- Job: closes the electronics opening in the deck of an outdoor robot, and carries the two front posts of its camera mast.
- Datum: centre of the opening, x across, y to the rear.
- Opening: 290 mm square. Around it lies a foam seal, 300 mm square inside and 360 outside, held to 2 mm by spacers.
- M6 threads below: on each of the four sides three, 166 mm from the centre and 108 mm apart.
- Mast posts, 30 mm across, at x ±68, y 90. An M8 screw comes down through each, and must find its thread here. Each post pushes or pulls with up to 480 N.
- Two cable sockets with M16 × 1.5 threads at x ±112, y 62; two antenna sockets with M12 necks and nuts at x ±116, y 90.
- Other deck fittings begin 255 mm behind the centre.
- Rain and hose water; 60 a year.

The lid must seal and also act as a beam, because both posts stand over the opening. I take flat S235 sheet, laser-cut, 400 × 412 mm with 30 mm corners, so it covers the seal and all twelve screws.

The posts' 960 N act 76 mm from the rear screw row, on a span of 332 mm. That gives 56 N m. Across the post line, less its four holes, 354 mm of width remain, and at 4 mm thickness the stress is 60 MPa. The sheet bends about 0.8 mm; at 3 mm it would be 1.9, and the mast's top would magnify it.

Four millimetres also give the M16 sockets nearly three turns of thread, tapped in a jig. The posts' holes are 10.5 mm, for the collars of M8 weld nuts underneath. The antennas get 12.5 mm holes and the lid's screws 6.6. The outline is broken by 0.3 mm on both faces before powder coating.

The model, in FreeCAD:

```python
"""Hatch."""

import FreeCAD as App
import Part
from FreeCAD import Vector

HATCH_T = 4
EDGE_BREAK = 0.3  # large sheet pieces are brushed on both faces before they are bent and coated
HATCH_W, HATCH_L, HATCH_R = 400, 412, 30
HATCH_SCREW_INSET, HATCH_SCREW_PITCH = 166, 108
POST_X = 68
FRONT_POST_Y = 90
WELD_NUTS = {8: (14, 6.5, 10.5, 0.9), 10: (17, 8, 12.5, 1.15)}  # DIN 929: flats, height, the hole for its collar, and the collar's height
ANTENNAS = [(116, 90), (-116, 90)]
BASE_SOCKETS = [(112, 62), (-112, 62)]
CLEAR = {3: 3.4, 4: 4.5, 5: 5.5, 6: 6.6, 8: 9, 10: 11}
SIDES = (1, -1)


def break_edges(part, t, size):
    """Chamfers the outline of a sheet piece, t thick, on both faces; size 0 leaves it as the laser cuts it."""
    if not size:
        return part
    return part.makeChamfer(size, [e for e in part.Edges if e.BoundBox.ZLength < t / 2])


def pierce(part, points, d, depth):
    """Round holes at points of the XY plane, so deep to both sides of it."""
    return part.cut([Part.makeCylinder(d / 2, 2 * depth, Vector(x, y, -depth)) for x, y in points])


HATCH_SCREWS = [p for s in SIDES for k in (-1, 0, 1) for p in ((s * HATCH_SCREW_INSET, k * HATCH_SCREW_PITCH), (k * HATCH_SCREW_PITCH, s * HATCH_SCREW_INSET))]
FRONT_POSTS = [(s * POST_X, FRONT_POST_Y) for s in SIDES]

part = Part.makeBox(HATCH_W, HATCH_L, HATCH_T, Vector(-HATCH_W / 2, -HATCH_L / 2, 0))
part = part.makeFillet(HATCH_R, [e for e in part.Edges if e.BoundBox.ZLength > HATCH_T / 2])
part = break_edges(part, HATCH_T, EDGE_BREAK)
part = pierce(part, HATCH_SCREWS, CLEAR[6], HATCH_T)
part = pierce(part, FRONT_POSTS, WELD_NUTS[8][2], HATCH_T)
part = pierce(part, ANTENNAS, 12.5, HATCH_T)
part = pierce(part, BASE_SOCKETS, 16, HATCH_T)  # tapped

result = part
Part.show(result)
```
